When an oil loop is filled, its air leaves through a valve into a vented tank. Design the end of that line, inside the tank. We build 400 a year.

Take the valve's upper end as datum. It is a stainless 304 weld end, 18 x 1.5 mm, pointing up. The tank's floor is 1.5 mm sheet with its underside at 38.5 mm and an 18.2 mm hole; your piece passes through and is welded in. Oil always covers the floor by at least 25 mm, and the vent must end below that level.

The danger is a valve forgotten open: oil at 200 °C and 1 bar then enters the tank, and no more than about 1.2 L/min may pass. Nor may the jet point up, or at the outlet and the overflow pipe, which stand in line to the left, 125 and 62.5 mm away.

The size of one hole settles this piece. At 1 bar, the hot oil leaves at about 16 m/s; through 1.5 mm, with a flow coefficient of 0.65, that makes 1.1 L/min. Air still gets out easily.

The rest is a closed tube round that hole. It is drilled and parted from 18 mm stainless bar, so the shut top needs no weld. The 15 mm bore matches the valve's weld end and stops 2.3 mm below the top.

At 52 mm long, the nozzle rises 12 mm above the tank's inner floor, well under the lowest oil. The orifice sits 45 mm from the lower end, 5 mm above the floor. It is drilled square to the side and faces the front, so the jet runs along the floor, across the line in which outlet and overflow stand.

The model, in FreeCAD:

```python
"""Vent nozzle. Ends the vent line in the tank. Its top is shut; air and a little oil leave by an orifice along the floor, away from outlet and standpipe."""

import math
import FreeCAD as App
import Part
from FreeCAD import Vector

DRILL_POINT = math.tan(math.radians(20)) / 2  # length of a 140 degree point, in diameters
PIPE_D = 18
PIPE_WALL = 1.5
PIPE_BORE = PIPE_D - 2 * PIPE_WALL
NOZZLE_L, NOZZLE_DEEP, ORIFICE_D, ORIFICE_AT = 52, 47, 1.5, 45  # the vent's orifice passes 1.1 L/min at 1 bar
FRONT = Vector(0, -1, 0)

pipe, bore = PIPE_D / 2, PIPE_BORE / 2
nozzle = Part.makeCylinder(pipe, NOZZLE_L)
nozzle = nozzle.cut(Part.makeCylinder(bore, NOZZLE_DEEP))
nozzle = nozzle.cut(Part.makeCone(bore, 0, DRILL_POINT * PIPE_BORE, Vector(0, 0, NOZZLE_DEEP)))
nozzle = nozzle.cut(Part.makeCylinder(ORIFICE_D / 2, PIPE_D, Vector(0, 0, ORIFICE_AT), FRONT))

result = nozzle
Part.show(result)
```
